The main protective earth leads of an electrical console meet at one point on its base, and this part is that point. Five leads of 2.5 mm² arrive from both sides, each with an M5 ring 0.8 mm thick. Each is held by an M5 × 8 screw with a captive toothed washer, 10 mm across and 0.6 mm thick, and must come off without disturbing the others. The part lies on a painted steel deck with two M5 fixing points 130 mm apart; the deck has an earth lead of its own. The supply is a 100 V branch fused at 15 A, and the whole earth path may have 0.1 ohm. It stands in clean indoor air. One goes into each console, 60 a year.

It needs clean metal that stays conductive under the washers and takes threads well, so it is bare C360 brass: 20 × 8 flat bar, sawn to 150 mm, drilled and tapped in a jig, then tumbled. Paint or anodising would only have to be masked.

Five M5 threads stand 22 mm apart on the centre line. With washers 10 mm across, 12 mm stays free between neighbours, so each ring can be turned to either side and loosened alone. Under the head lie 1.4 mm of ring and washer, so the screw enters 6.6 mm. That is more than its diameter, and at 8 mm thickness the tip does not reach the deck.

Two 5.5 mm holes, 130 mm apart, take the fixing screws, with their centres 10 mm from the ends. At a thread the section is still (20 − 5) × 8 = 120 mm², nearly fifty times that of a lead, so the bar adds next to nothing to the 0.1 ohm.

CAD program (build123d, mm):

```python
"""Earth bar."""

from typing import NamedTuple
from build123d import *

SIDES = (-1, 1)
STANDING = (Align.CENTER, Align.CENTER, Align.MIN)
HANGING = (Align.CENTER, Align.CENTER, Align.MAX)


class Screws(NamedTuple):
    """Like screws, each placed by the face under its head."""
    standard: str
    d: float
    length: float
    places: list


PAN_HEAD = "ISO7045"
TAPPING_D = 2.9
CLEARANCE = {2.5: 2.9, TAPPING_D: 3.4, 3: 3.4, 4: 4.5, 5: 5.5, 6: 6.6, 8: 9, 10: 11, 16: 17.5}
PLINTH_TOP = 170
EARTH_BAR, EARTH_BAR_AT = (20, 150, 8), Pos(225, 620, PLINTH_TOP)
EARTH_BAR_SCREWS = Screws(PAN_HEAD, 5, 16, [EARTH_BAR_AT * Pos(0, s * 65, EARTH_BAR[2]) for s in SIDES])
EARTH_SEAT_AT = [EARTH_BAR_AT * Pos(0, 22 * k, EARTH_BAR[2]) for k in range(-2, 3)]
RING_T = 0.8
TEETH_T = 0.6
EARTH_SCREWS = Screws(PAN_HEAD, 5, 8, [place * Pos(0, 0, RING_T + TEETH_T) for place in EARTH_SEAT_AT])


def drill(piece, where, places, d, depth, sink=None):
    """Holes down from those of the product's places that meet the piece, which stands at where; sink is the width of a countersink."""
    room = piece.part.bounding_box()
    near = []
    for place in places:
        own = where.inverse() * place
        ends = own.position, (own * Pos(0, 0, -depth)).position
        if all(min(a, b) < high and max(a, b) > low for a, b, low, high in zip(*ends, room.min, room.max)):
            near.append(own)
    with Locations(*near):
        Cylinder(d / 2, depth, align=HANGING, mode=Mode.SUBTRACT)
        if sink:
            Cone(0, sink / 2, sink / 2, align=HANGING, mode=Mode.SUBTRACT)


def clear(piece, where, *sets):
    for screws in sets:
        drill(piece, where, screws.places, CLEARANCE[screws.d], screws.length)


def tap(piece, where, *sets):
    for screws in sets:
        drill(piece, where, screws.places, screws.d, screws.length + 2)


with BuildPart() as bar:
    Box(*EARTH_BAR, align=STANDING)
    clear(bar, EARTH_BAR_AT, EARTH_BAR_SCREWS)
    tap(bar, EARTH_BAR_AT, EARTH_SCREWS)

result = bar.part
```
